- Carries a robot joint's torque from the reducer to the next link. Datum: the seam with that link, z = 0, z toward the reducer.
- Link: spigot Ø101.96, 17 long, 1.5 mm O-ring at its root; twelve radial M4 threads at z = 12.5, every 30° from 15°; Ø3.4 hole in its end at radius 47.25, 0°. Skin Ø117.
- An 8 mm wide rubber band, bore Ø113, hides those screws.
- Reducer ring: face at z = 23.5, bore Ø64, twelve holes for M4 on Ø77, every 30° from 15°.
- Motor-shaft bearing: Ø37, z = 23.5 to 27.5; must float 0.5 axially.
- Cable tube Ø19.98 on the axis.
- Fixed housing round it: Ø115.4 from z = 17.1, Ø110.04 from z = 18; a lip seal follows at z = 25.
- Zero gauge: at the joint's zero its two balls seat in a Ø1.5 dimple of the plate, at z = 1.5, and one of the housing, at z = 19.5; both have them at 90° and 270°.
- 157 Nm peak, 365 Nm when the brake slips; dust, splashes.
- 3,000 yearly.

Nearly every face here is round and must run true to one axis, so the plate is turned from 6061-T6, then drilled and polished.

It is a cup. The socket is 17.5 mm deep, so the spigot seats on the seam and not on the floor. At 365 Nm each of the twelve radial M4 takes 365 / (12 × 0.051) = 0.60 kN. Their countersinks lie in the band's groove, whose floor is Ø114. A recess at the mouth leaves 1.2 mm for the 1.5 mm O-ring, a squeeze of 20 %.

A 6 mm web lies on the reducer and takes its twelve screws. A 4 mm long pilot of Ø63.96 centres it in the ring. Inside the pilot, the bearing's pocket is 4.5 mm deep for a 4 mm bearing, which gives the float. The tube's hole is Ø20.04, with room for adhesive.

The rim runs 0.22 mm off the housing's bore. A groove in it, 2 mm wide, holds grease that stops dust before the lip seal. A pressed 3 mm dowel lines up the spigot's screw holes.

CAD program (CadQuery, mm):

```python
"""Large output plate. Its z = 0 is the joint's, not the brief's: the seam with the next link lies at z = -79."""

from math import cos, radians, sin
import cadquery as cq

SLIP = 0.02  # a side, off the shaft of a pilot
TIGHT = 0.01  # a side, on the shaft of a press fit
BAND_THICK = 1.5
BAND_FLANK = 0.4
MARK_D, MARK_DEPTH, MARK_AT = 1.5, 0.6, 1.5  # the dimples beside a neck's seam, and the zero marks on both sides of a running gap
SEAL_GROOVE = 2
SOCKET_SEAL_ROOM = 1.2
GREASE_AT = 1.2
GREASE_WIDE = 2
GREASE_DEPTH = 1.1
DOWEL_D = 3
FRONT_BEARING_WIDE = 4
SLIDING_SEAT = 0.005
END_FLOAT = 0.5
CLEAR = 4.5

r, out = 58.5, 79
band_wide, band_at = 8, 12.5  # to hide the M4 heads
spigot, spigot_r, spigot_bore = 17, 51, 43.5
screws, sink, web, pilot = 12, 7.7, 6, 4
gear_r, spline_bore = 55, 32
output_r = 38.5
front_r, tube_r = 18.5, 10

seam = -out
band_low = seam + band_at - band_wide / 2
band_top = band_low + band_wide
floor = seam + spigot + 0.5  # of the output plate's cup
gear_z = floor + web  # the reducer's output face
top = gear_z + pilot
pocket = top - FRONT_BEARING_WIDE - END_FLOAT
dowel_r = (spigot_r + spigot_bore) / 2


def polar(r, angle, z=0):
    return cq.Vector(r * cos(radians(angle)), r * sin(radians(angle)), z)


def radial(r, z, angle):
    """A workplane that faces outward, at an angle about z."""
    return cq.Workplane(cq.Plane(polar(r, angle, z), polar(1, angle + 90), polar(1, angle)))


# The recess of the O-ring, from the seam inward.
recess_r, recess_z = spigot_r - SLIP + SOCKET_SEAL_ROOM, seam + SEAL_GROOVE

flank = r - BAND_THICK + BAND_FLANK
rim_r = gear_r - 0.2
pilot_r = spline_bore - SLIP
bearing_r = front_r + SLIDING_SEAT
bore_r = tube_r + SLIP

# The groove is packed with grease, which closes the narrow way from the running gap to the lip seal against dust; nothing rubs here.
grease_r, grease_low = gear_r - GREASE_DEPTH, floor + GREASE_AT
grease_high = grease_low + GREASE_WIDE

profile = [
    (recess_r, seam + 0.4), (recess_r + 0.4, seam),
    (r - 0.3, seam), (r, seam + 0.3),
    (r, band_low), (r - BAND_THICK, band_low), (r - BAND_THICK, band_top), (flank, band_top),
    (flank, floor - 0.2), (flank - 0.2, floor),
    (rim_r, floor), (rim_r, grease_low), (grease_r, grease_low), (grease_r, grease_high), (rim_r, grease_high),
    (rim_r, gear_z - 0.3), (rim_r - 0.3, gear_z),
    (pilot_r, gear_z), (pilot_r, top - 0.5), (pilot_r - 0.5, top),
    (bearing_r + 0.3, top), (bearing_r, top - 0.3),
    (bearing_r, pocket), (bore_r, pocket),
    (bore_r, floor + 0.3), (bore_r + 0.3, floor),
    (spigot_r, floor), (spigot_r, recess_z + 0.3), (spigot_r + 0.3, recess_z),
    (recess_r, recess_z),
]

plate = cq.Workplane("XZ").polyline(profile).close().revolve(360, (0, 0, 0), (0, 1, 0))

# Screws and dowel of the reducer's output
output_face = cq.Workplane("XY", origin=(0, 0, gear_z))
plate = (
    plate.copyWorkplane(output_face)
    .polarArray(output_r, 180 / screws, 360, screws)
    .hole(CLEAR, web + 1)
    .copyWorkplane(output_face)
    .pushPoints([(dowel_r, 0)])
    .hole(DOWEL_D - 2 * TIGHT, web + 1)
)

# Countersunk screws under the band; the cutters begin 0.5 above the groove's floor
for k in range(screws):
    mouth = radial(r - BAND_THICK + 0.5, seam + band_at, (k + 0.5) * 360 / screws)
    plate = plate.copyWorkplane(mouth).cskHole(CLEAR, sink + 1, 90, r - spigot_r + 0.5)

# Dimples beside the seam
for angle in (90, 270):
    plate = plate.copyWorkplane(radial(r, seam + MARK_AT, angle)).hole(MARK_D, MARK_DEPTH)

result = plate
```
